- Closes the cable side of a robot's forearm.
- Datum: the wrist joint's axis, on the rim plane; X toward the tool, Y 90° clockwise from X, seen from outside.
- Seat: radius 43 round the datum, widening to a square end at X −246.
- M3 threads: (−231, 39.9), (−145.1, 43.8), (−74, 41.2), (3.1, 38.4), (38.5, 0), (3.1, −38.4), (−74, −44), (−145, −49.3), (−231, −42.1).
- Cables inside stand about 10 mm above the rim. A fitter must see them at (−53, 1) without removing the cover; an oval rubber plug, 25 × 16 mm, closes that opening.
- The opposite cover must match in shape. It encloses pulleys 21.7 mm high at (−141, 0) and 20.7 mm at the datum.
- Nothing may stand more than 36 mm above the rim.
- Indoors, IP40, gasketed; 300 a year.

The matching cover's pulleys decide the height. A plain crown of 25.5 mm with a 4 mm wall leaves 21.5 mm inside, too little over the pulley at (−141, 0). So the crown steps up by 2.5 mm there, behind a sweeping crease, and gives 24 mm. Over the wrist axis a 44 mm disc adds 1.2 mm, for 22.7 mm inside. The top stands 28 mm above the rim, within the 36 allowed.

Sand-cast A356 takes this stepped form over one core. The rim is milled, and the shell tumbled and painted.

The inspection port is an oval recess, 25 × 16 mm and 1.5 mm deep, so the plug lies nearly flush. A 19 × 10 mm opening goes through, which leaves a 3 mm lip for the plug to sit on.

Nine M3 screws sit in 6 mm notches with 4 mm floors.

The model, in CadQuery:

```python
"""Far forearm cover. X and Y run as in the brief, but its datum, the wrist joint's axis, lies at X = 440, Y = 0.
The rim is on Z = 0, and the cover stands toward -Z.
"""

import math
import cadquery as cq

FOREARM = 440
J5_AT = (FOREARM, 0)
DRAFT = 1.5
STOCK = 1.5
COVER_WALL = 4
RIM_INSET, NOTCH, NOTCH_FLOOR, NOTCH_RUN = 4.5, 6, 4, 12
CLEAR = 3.4
FORE_COVER_HIGH = 25.5
NOSE_R = 43
FORE_PAD = ((*J5_AT, NOSE_R), (258, -100.5, 150), (198, 39, 4), (198, -41, 4), (278, 145.5, 200))
FORE_CROWN = ((*J5_AT, 27), (275, -115, 150), (226, 26, 4), (226, -28, 4), (288, 162, 200))
FORE_SCREWS = ((209, 40), (295, 46), (366, 42), (443, 37), (478, 0), (443, -37), (366, -44), (295, -49), (209, -42))
SWOOSH, SWOOSH_HIGH, SWOOSH_FADE = ((170, -70, 5), (400, -70, 5), (226, -140, 180), (170, 32, 5)), 2.5, (315, 360)
DISC, DISC_HIGH, PORT_AT, PORT, PORT_DEEP, PORT_LIP = 44, 1.2, (387, 1), (25, 16), 1.5, 3


def arcs(rounds, inset=0.0, least=2.0):
    """Each round of an outline, set in by inset, as x, y, radius and the angles at which the outline enters and leaves it."""
    normals = [math.atan2(b[1] - a[1], b[0] - a[0]) - math.acos((a[2] - b[2]) / math.dist(a[:2], b[:2])) for a, b in zip(rounds, (*rounds[1:], rounds[0]))]
    out = []
    for (x, y, r), a, b in zip(rounds, (normals[-1], *normals), normals):
        sweep = (b - a) % math.tau
        kept = max(r - inset, min(r, least))
        shift = (kept - r + inset) / math.cos(sweep / 2) if abs(kept - r + inset) > 1e-9 else 0
        out.append((x - shift * math.cos(a + sweep / 2), y - shift * math.sin(a + sweep / 2), kept, a, a + sweep))
    return out


def outline(rounds, inset=0.0, z=0.0):
    spots = [[cq.Vector(x + r * math.cos(t), y + r * math.sin(t), z) for t in (a, (a + b) / 2, b)] for x, y, r, a, b in arcs(rounds, inset)]
    edges = []
    for arc, after in zip(spots, (*spots[1:], spots[0])):
        edges += [cq.Edge.makeThreePointArc(*arc), cq.Edge.makeLine(arc[2], after[0])]
    return cq.Wire.assembleEdges(edges)


def drafted(length, draft=DRAFT):
    return abs(length) * math.tan(math.radians(draft))


def slab(z0, z1):
    return cq.Workplane("XY", origin=(0, 0, z0)).box(1200, 1200, z1 - z0, centered=(True, True, False))


def dome(foot, crown, z0, z1, wall=0.0):
    """A cover's bulge from its foot at z0 to its flat crown at z1; with wall, the room under it."""
    turns = [math.radians(12 + 14 * k) for k in range(6)]
    sections = []
    for turn in turns:
        run, rise = ((f(turn) - f(turns[0])) / (f(turns[-1]) - f(turns[0])) for f in (math.cos, math.sin))
        rounds = [tuple(a + (b - a) * run for a, b in zip(p, q)) for p, q in zip(foot, crown)]
        sections.append(outline(rounds, wall, z0 + rise * (z1 - z0 - wall)))
    return cq.Workplane(obj=cq.Solid.makeLoft(sections))


def nearest(rounds, inset, x, y):
    """The point of an outline that lies closest to x, y."""
    turns = arcs(rounds, inset)
    spots = []
    for (cx, cy, r, a, b), (nx, ny, nr, na, _) in zip(turns, (*turns[1:], turns[0])):
        t = math.atan2(y - cy, x - cx)
        if (t - a) % math.tau <= b - a:
            spots.append((cx + r * math.cos(t), cy + r * math.sin(t)))
        x0, y0 = cx + r * math.cos(b), cy + r * math.sin(b)
        dx, dy = nx + nr * math.cos(na) - x0, ny + nr * math.sin(na) - y0
        s = min(1, max(0, ((x - x0) * dx + (y - y0) * dy) / (dx * dx + dy * dy)))
        spots.append((x0 + s * dx, y0 + s * dy))
    return min(spots, key=lambda p: math.dist(p, (x, y)))


def along_rim(rounds, inset, near):
    """Cover screws along a rim, next to the places given: x, y and the way out in degrees."""
    holes = []
    for place in near:
        x, y = nearest(rounds, inset, *place)
        ex, ey = nearest(rounds, 0, x, y)
        holes.append((round(x, 1), round(y, 1), round(math.degrees(math.atan2(ey - y, ex - x)))))
    return holes


FORE_HOLES = along_rim(FORE_PAD, RIM_INSET, FORE_SCREWS)


def forearm_bulge(wall):
    """The forearm cover's dome, stepped down ahead of its sweeping crease, which fades out before the port."""
    step, fall = FORE_COVER_HIGH - wall, math.degrees(math.atan2(SWOOSH_HIGH, SWOOSH_FADE[1] - SWOOSH_FADE[0]))
    fade = (
        cq.Workplane("XY")
        .box(200, 200, 20, centered=(True, True, False))
        .rotate((0, 0, 0), (0, 1, 0), fall)
        .translate((SWOOSH_FADE[1], 0, step))
    )
    field = (
        cq.Workplane("XY")
        .add(outline(SWOOSH, wall / 8, step))
        .toPending()
        .extrude(SWOOSH_HIGH + 0.5, taper=55)
        .cut(fade)
    )
    r, high = (DISC - wall) / 2, DISC_HIGH + 1
    disc = cq.Solid.makeCone(r + drafted(high, 20), r, high, cq.Vector(*J5_AT, step - 1))
    return (
        dome(FORE_PAD, FORE_CROWN, -STOCK, FORE_COVER_HIGH + SWOOSH_HIGH, wall)
        .cut(slab(step, 60).cut(field))
        .union(cq.Workplane(obj=disc))
    )


def cover_room():
    """The room under a cover, with a boss behind each screw."""
    room = forearm_bulge(COVER_WALL)
    r, foot = (NOTCH + 5) / 2, -2 * STOCK
    for x, y, _ in FORE_HOLES:
        boss = cq.Solid.makeCone(r, r + drafted(60 - foot), 60 - foot, cq.Vector(x, y, foot))
        room = room.cut(cq.Workplane(obj=boss))
    return room


def cover():
    """A cast shell with its rim faced, and a hole and an open notch for each screw."""
    notch = (
        cq.Workplane("XY", origin=(0, 0, NOTCH_FLOOR))
        .center(NOTCH_RUN / 2, 0)
        .slot2D(NOTCH_RUN + NOTCH, NOTCH)
        .extrude(60 - NOTCH_FLOOR)
    )
    shell = forearm_bulge(0).cut(cover_room()).cut(slab(-10, 0))
    for x, y, way in FORE_HOLES:
        shell = shell.cut(notch.rotate((0, 0, 0), (0, 0, 1), way).translate((x, y, 0)))
    holes = (
        cq.Workplane("XY", origin=(0, 0, -1))
        .pushPoints([(x, y) for x, y, _ in FORE_HOLES])
        .circle(CLEAR / 2)
        .extrude(NOTCH_FLOOR + 2)
    )
    return shell.cut(holes)


def make_forearm_cover():
    recess = cq.Workplane("XY", origin=(*PORT_AT, FORE_COVER_HIGH - PORT_DEEP)).slot2D(*PORT).extrude(5)
    opening = (
        cq.Workplane("XY", origin=(*PORT_AT, 0))
        .slot2D(PORT[0] - 2 * PORT_LIP, PORT[1] - 2 * PORT_LIP)
        .extrude(FORE_COVER_HIGH)
    )
    return cover().cut(recess).cut(opening)


result = make_forearm_cover().mirror("XY")
```
